Panel frame for a bench photometer's keys, display and cuvette lid. Millimetres: x across, v up the housing's slope, n out of it.
- Fill a pocket x -190 to 111, v 18 to 137, floor n -5, flush at front and rear. The floor is open under the keys, x -170 to 2, v 26 to 125, and under the lid, x 22 to 109, v 28 to 130. Screws come through its floor at x -180 and 12, v 55 and 100.
- Support a flat-cut film over eight switches. Plungers end at n 4.15 (v 68; x -124.5, -101, -73.5, -46, -22.5) and n 3.65 (about v 54; x -101, -73.5, -46).
- Hold their board, face at n -8.35, by screws at (-125.5, 53), (-21.5, 53), (-136, 101), (-11, 101), (-73.5, 43). Presses reach 4 N.
- Hold a pane 88 x 24 x 1 at (-73.5, 90).
- Hinge a lid, x 21 to 111, on 2 mm pins at v 131, n 2.1; it seats at n -2.7.
- Keep light out of the cuvette well below: x 28 to 104, v 34 to 122, rim n -5.6.
- V-0, ethanol-proof; 1,000 yearly.

The face must be flush at front and rear, yet lie just above plungers that end 4 mm higher. A crown of 400 mm radius does both: it rises 4.45 mm and clears the middles of the plungers by 0.1 to 0.2 mm. These are 3.5 mm across, so the lower three all but touch the film with their front edges, and the one at x -46 lifts it by 0.03 mm, far short of the switch's 0.3 mm travel. The crown curves one way only, so a flat film lies on it without creases.

So many bosses, openings and hinge parts suit injection moulding, in PC-ABS V0 as part of the housing. The skin is 2.5 mm. Each switch has an opening of 21 x 12 mm, over which the film can flex. The pane's rebate is 1.2 mm deep. The crown falls 12² / 800 = 0.18 mm towards the pane's long edges, so a flush pane would stand proud there.

Five bosses carry the key board, and four take the screws from the pocket.

Under the lid the frame is a 2.3 mm plate with an opening of 67 x 76 mm. A lip round it reaches 2.4 mm below the well's rim, so stray light finds no straight way in. The knuckles are drilled 2.0 mm, in which grooved hinge pins hold. PC-ABS stands a wipe with ethanol, but can crack where it is wetted under lasting stress, as round these pins. Frames with their pins in must still be tried with the ethanol used for cleaning.

CAD program (CadQuery, mm):

```python
"""Bezel."""

from math import asin, degrees, radians, tan
import cadquery as cq

pin_d = 2  # hinge pins
bezel_x, bezel_v, recess = (-190, 111.3), (18, 137), 5
crown_r, crown_h, skin = 400, 4.45, 2.5
keypad_x, display_v, display_window = -73.5, 90, (82, 18)
pane_size, pane_t, pane_sunk = (88, 24), 1, 0.2
key_w = 19
read_h = 12
keys = [(keypad_x + x, v) for x, v in ((-51, 68), (-27.5, 68), (-27.5, 54), (0, 68), (0, 54), (27.5, 68), (51, 68), (27.5, 53.5))]
key_board_n = -8.35
key_screws = [(keypad_x + x, v) for x, v in ((-52, 53), (52, 53), (-62.5, 101), (62.5, 101), (0, 43))]
bezel_screws = [(x, v) for x in (-180, 12) for v in (55, 100)]
lid_x = (20.6, 111)
lid_seat = -2.7
hinge_v, hinge_n, hinge_r, knuckle = 131, 2.1, 2.6, 15
port_x = sum(lid_x) / 2
port_w = 67
port_v = (40, 116)


def span(middle, size):
    return middle - size / 2, middle + size / 2


def grown(ends, by):
    return ends[0] - by, ends[1] + by


def block(x, y, z, r=0, angle=0):
    """A rectangle with corners r, extruded from z[0] to z[1] and narrowing by the draft angle."""
    plane = cq.Plane(
        origin=(sum(x) / 2, sum(y) / 2, z[0]),
        xDir=(1, 0, 0),
        normal=(0, 0, 1 if z[1] > z[0] else -1),
    )
    outline = cq.Sketch().rect(x[1] - x[0], y[1] - y[0])
    if r:
        outline = outline.vertices().fillet(r)
    return cq.Workplane(plane).placeSketch(outline).extrude(abs(z[1] - z[0]), taper=angle)


def pegs(points, z, d, length, angle):
    """Upright cones from level z, narrowing by the draft angle."""
    cone = cq.Solid.makeCone(d / 2, d / 2 - length * tan(radians(angle)), length)
    return cq.Workplane("XY", origin=(0, 0, z)).pushPoints(points).eachpoint(lambda loc: cone.moved(loc))


def crowned(x, v, n, depth=0, r=1):
    """A drafted block from level n up to the crown, less depth."""
    crown = (
        cq.Workplane("YZ", origin=(x[0] - 5, sum(bezel_v) / 2, crown_h - crown_r))
        .circle(crown_r - depth)
        .extrude(x[1] - x[0] + 10)
    )
    return block(x, v, (n, 8), r, 1).intersect(crown)


def on_crown(x, v):
    middle = sum(bezel_v) / 2
    return (
        cq.Location((x, middle, crown_h - crown_r))
        * cq.Location((0, 0, 0), (1, 0, 0), -degrees(asin((v - middle) / crown_r)))
        * cq.Location((0, 0, crown_r))
    )


PANE = on_crown(keypad_x, display_v) * cq.Location((0, 0, -pane_sunk - pane_t))
bezel_knuckles = [(lid_x[0] + knuckle, lid_x[0] + 2 * knuckle), (lid_x[1] - 2 * knuckle, lid_x[1] - knuckle)]

rebate = block(*[span(0, size + 0.4) for size in pane_size], (0, 3), 2, -3)  # for the pane
part = crowned(bezel_x, bezel_v, -recess).cut(cq.Workplane(obj=rebate.val().moved(PANE)))
part = part.cut(block((lid_x[0] - 0.6, 120), (10, hinge_v - 3.2), (9, lid_seat), angle=1))
for x in ((lid_x[0] - 0.6, bezel_knuckles[0][0]), (bezel_knuckles[1][1], 120)):
    part = part.cut(block(x, (120, hinge_v + 3.4), (9, lid_seat), angle=1))
for x in bezel_knuckles:
    part = part.union(
        block(grown(x, -0.25), (hinge_v - hinge_r, hinge_v + 4), (0, hinge_n + hinge_r), angle=1)
        .faces(">Z")
        .edges("<Y")
        .fillet(hinge_r - 0.1)
    )

opening = span(port_x, port_w)
part = part.cut(crowned((bezel_x[0] + skin, lid_x[0] - 3), grown(bezel_v, -skin), -recess, skin))
part = part.cut(
    block((bezel_knuckles[0][0] + 2, bezel_knuckles[1][1] - 2), (hinge_v - 1, bezel_v[1] - 2), (-recess, -1.2), angle=1)
)
part = part.cut(block(span(keypad_x, display_window[0]), span(display_v, display_window[1]), (-1, 8), 1))
part = part.cut(
    cq.Workplane("XY", origin=(0, 0, -1))
    .pushPoints(keys)
    .rect(key_w + 2, read_h)
    .extrude(9)
    .edges("|Z")
    .fillet(2)
)  # the overlay flexes over these
part = part.union(block(grown(opening, 2), grown(port_v, 2), (-recess, -8), 5, 1))  # light lip
part = part.cut(block(opening, port_v, (-8, 0), 3, 1))
part = part.union(pegs(key_screws, key_board_n, 6, 2.2 - key_board_n, -1))
part = part.cut(pegs(key_screws, key_board_n, 2.35, 9.5, 0.5))
part = part.union(pegs(bezel_screws, -recess, 6.2, 2.2 + recess, -1))
part = part.cut(pegs(bezel_screws, -recess, 2.35, 6.7, 0.5))
for x in bezel_knuckles:
    part = part.cut(cq.Workplane("YZ", origin=(x[0], hinge_v, hinge_n)).circle(pin_d / 2).extrude(knuckle))

result = part
```
